A bell crank in a locking air cylinder turns about 95° on this pin. The datum is the middle of the body, which is 50 mm high; neither end may stand out of it. The pin runs in two lined bushes of 8 mm bore, 9.5 mm long with the flange, one in the floor and one in the cover, whose flange faces lie 15.2 mm below and above the datum.

The crank has an 8 mm bore from 6 mm below the datum to 15 mm above it, and must keep that height within 0.2 mm either way. Locked, it loads the pin with 1,006 N level with the datum and 950 N at 7 mm above it, at about 98° to each other. We need 1,200 a year, to be greased once for life.

The crank's own boss ends 0.2 mm short of the upper bush flange. Something must fill the space below it, so the pin carries a 12 mm collar from 15 to 6 mm below the datum. That sets the height with 0.2 mm at each end and saves a loose spacer.

The crank is pressed on to a seat of 8.03 mm; the journals are 7.99 mm. The more heavily loaded bush carries about 750 N on 8 x 9.5 mm, or 10 MPa.

Ground corners beside the collar need reliefs, which take the pin down to 7.5 mm. At the crank's lower face the other bush's 550 N acts about 14.5 mm away, which bends that section to about 190 MPa. Through-hardened 100Cr6 takes this and gives the bushes a hard surface.

It is turned from bar, and both journals and the seat are ground in one holding to keep them in line. That takes a centre in each end: with plain flat ends, the collar between the journals would force a second holding. So the pin has 60° centres with a 1.6 mm pilot, 3.5 mm deep, and a 3.35 mm mouth, which leaves 1.5 mm of flat face round each. It is 49.2 mm long, so each end sits 0.4 mm inside the body.

CAD program (CadQuery, mm):

```python
"""Pivot pin."""

import cadquery as cq

HEIGHT = 50
MID = HEIGHT / 2
FLOOR_Z = 8
PIVOT_D = 8
BUSH_WALL = 1  # thickness of each bush's flange
POCKET_DEPTH = 4
GUIDE_T = 4.8
POCKET_FLOOR = MID - FLOOR_Z + POCKET_DEPTH  # from the middle
GUIDE_FACE = POCKET_FLOOR - GUIDE_T
LEAD_IN = 0.5
PIN_PLAY = 0.01
PRESS = 0.03
ARM_T = 12
COLLAR_D, LEVER_FLOAT = 12, 0.2
THRUST = GUIDE_FACE - BUSH_WALL - LEVER_FLOAT  # the lever's boss and the pivot's collar, from the middle
PIVOT_SUNK, PIVOT_CHAMFER = 0.4, 0.8
RELIEF_R, RELIEF_D = 0.5, 7.5  # grinding reliefs beside the collar
RELIEFS = (-THRUST - RELIEF_R, RELIEF_R - ARM_T / 2)
CENTRE_D, CENTRE_DEPTH, CENTRE_MOUTH, CENTRE_ANGLE = 1.6, 3.5, 3.35, 60  # in both ends, to grind journals and seat in one holding


def pivot_pin_section():
    """From the collar's end: journal, collar, the lever's press seat, journal. z = 0 is the datum, the middle of the body."""
    journal, seat, collar, end, face = (PIVOT_D - PIN_PLAY) / 2, (PIVOT_D + PRESS) / 2, COLLAR_D / 2, MID - PIVOT_SUNK, ARM_T / 2
    return [(0, -end), (journal - PIVOT_CHAMFER, -end), (journal, PIVOT_CHAMFER - end), (journal, -THRUST), (collar, -THRUST), (collar, -face), (seat, -face),
            (seat, THRUST - 2 * LEAD_IN), (journal, THRUST - LEAD_IN), (journal, end - PIVOT_CHAMFER), (journal - PIVOT_CHAMFER, end), (0, end)]


reliefs = (
    cq.Workplane("XZ")
    .pushPoints([(RELIEF_D / 2 + RELIEF_R, z) for z in RELIEFS])
    .circle(RELIEF_R)
    .revolve(360, (0, 0, 0), (0, 1, 0))
)

pin = (
    cq.Workplane("XZ")
    .polyline(pivot_pin_section())
    .close()
    .revolve(360, (0, 0, 0), (0, 1, 0))
    .cut(reliefs)
)
for end in (">Z", "<Z"):
    pin = (
        pin.faces(end)
        .workplane(origin=(0, 0, 0))
        .cskHole(CENTRE_D, CENTRE_MOUTH, CENTRE_ANGLE, depth=CENTRE_DEPTH)
    )

result = pin
```
